A robot that may hit a wall at 2 m/s and stop within 20 mm carries a 2.05 kg battery pack, 200 mm wide, 112 long and 38 high, and this part keeps it in place. The pack lies on the floor of a box on a foam pad squeezed to 2 mm, and a second such pad, 190 x 60, goes on top; M4 threads wait under clearance holes in the floor at (±113, ±18) from the pack's centre. The pack pushes fore and aft with about 200 N in such a stop, has to come out for service, and 200 of these parts are needed a year.

The pack must be held down and also stopped in both directions, and one folded sheet can do it all. A hat 60 mm wide crosses the pack. Its underside is 42 mm above the floor, which is the pack plus two squeezed pads. The legs leave 1 mm on each side, and the feet have four 4.5 mm holes.

From the hat's top a tab 110 mm wide folds down over the pack's front and another over its rear, each with 0.5 mm of play. They reach to 15 mm above the floor. A push of 200 N acts about 17.5 mm below the fold: 200 × 17.5 / (110 × 2² / 6) = 48 MPa, so 2 mm sheet springs back.

I cut it by laser from 304, which needs no paint that the pack could rub off. All inside bends have a 2 mm radius, and the free corners are rounded to 3. The tabs slide down the pack's thin PVC sleeve, which a laser's burr can cut open. So I have the blank tumbled before it is folded, until all its edges are broken by about 0.3 mm. The program leaves this out, and a comment there asks for it.

The part in build123d (millimetres):

```python
"""Battery strap. A hat across the pack, with a tab folded down over its front and its rear."""

from build123d import *

LEFT, RIGHT = 1, -1
SIDES = (LEFT, RIGHT)
CLEAR = {3: 3.4, 4: 4.5, 5: 5.5, 6: 6.6, 8: 8.2}  # clearance holes


def both(points):
    """The points, and their mirror images on the right side."""
    return [(s * x, y) for x, y in points for s in SIDES]


BATTERY = (200, 112, 38)
PAD, PAD_SQUEEZED = (190, 60, 3), 2
STRAP_T, STRAP_FOOT, STRAP_SCREWS = 2, 122, both([(113, -18), (113, 18)])
STRAP_PLAY, TAB_W, TAB_H = 0.5, 110, 28  # two tabs stop the pack fore and aft
# Before it is folded, the blank is tumbled until all its edges are broken by about 0.3, to spare the pack's sleeve; they are not modelled so.


def rounded(corners, plane=Plane.XY):
    """An outline through (x, y) and (x, y, radius) corners."""
    with BuildSketch(plane) as sketch:
        Polygon(*(c[:2] for c in corners), align=None)
        for x, y, radius in (c for c in corners if len(c) == 3):
            fillet(sketch.vertices().sort_by_distance((x, y, 0))[0], radius)
    return sketch.sketch


def folded(middle, thickness, radius, plane=Plane.XZ):
    """The section of a sheet that is folded along the given middle line."""
    points = [Vector(*p) for p in middle]
    normals = [(b - a).normalized().rotate(Axis.Z, 90) for a, b in zip(points, points[1:])]
    faces = []
    for way in (1, -1):
        corners = [tuple(points[0] + normals[0] * way * thickness / 2)[:2]]
        for point, before, after in zip(points[1:], normals, normals[1:]):
            inside = way * before.cross(after).Z > 0
            corners.append((*tuple(point + (before + after) * (way * thickness / 2 / (1 + before.dot(after))))[:2], radius if inside else radius + thickness))
        faces.append(corners + [tuple(points[-1] + normals[-1] * way * thickness / 2)[:2]])
    return rounded(faces[0] + faces[1][::-1], plane)


def circles(points, diameter, plane=Plane.XY):
    with BuildSketch(plane) as sketch:
        with Locations(*points):
            Circle(diameter / 2)
    return sketch.sketch


STRAP_H = BATTERY[2] + 2 * PAD_SQUEEZED

leg, tab = (size / 2 + play + STRAP_T / 2 for size, play in zip(BATTERY, (2 * STRAP_PLAY, STRAP_PLAY)))
top, mid = STRAP_H + STRAP_T / 2, STRAP_T / 2
with BuildPart() as strap:
    extrude(folded([(-STRAP_FOOT, mid), (-leg, mid), (-leg, top), (leg, top), (leg, mid), (STRAP_FOOT, mid)], STRAP_T, STRAP_T), PAD[1] / 2, both=True)
    fillet([e for e in strap.edges().filter_by(Axis.Z) if abs(e.length - STRAP_T) < 0.01], 3)
    extrude(folded([(-tab, top - TAB_H), (-tab, top), (tab, top), (tab, top - TAB_H)], STRAP_T, STRAP_T, Plane.YZ), TAB_W / 2, both=True)
    fillet([e for e in strap.edges().filter_by(Axis.Y) if abs(e.center().Z - top + TAB_H) < 0.01], 3)
    extrude(circles(STRAP_SCREWS, CLEAR[4]), STRAP_T, mode=Mode.SUBTRACT)

result = strap.part
```
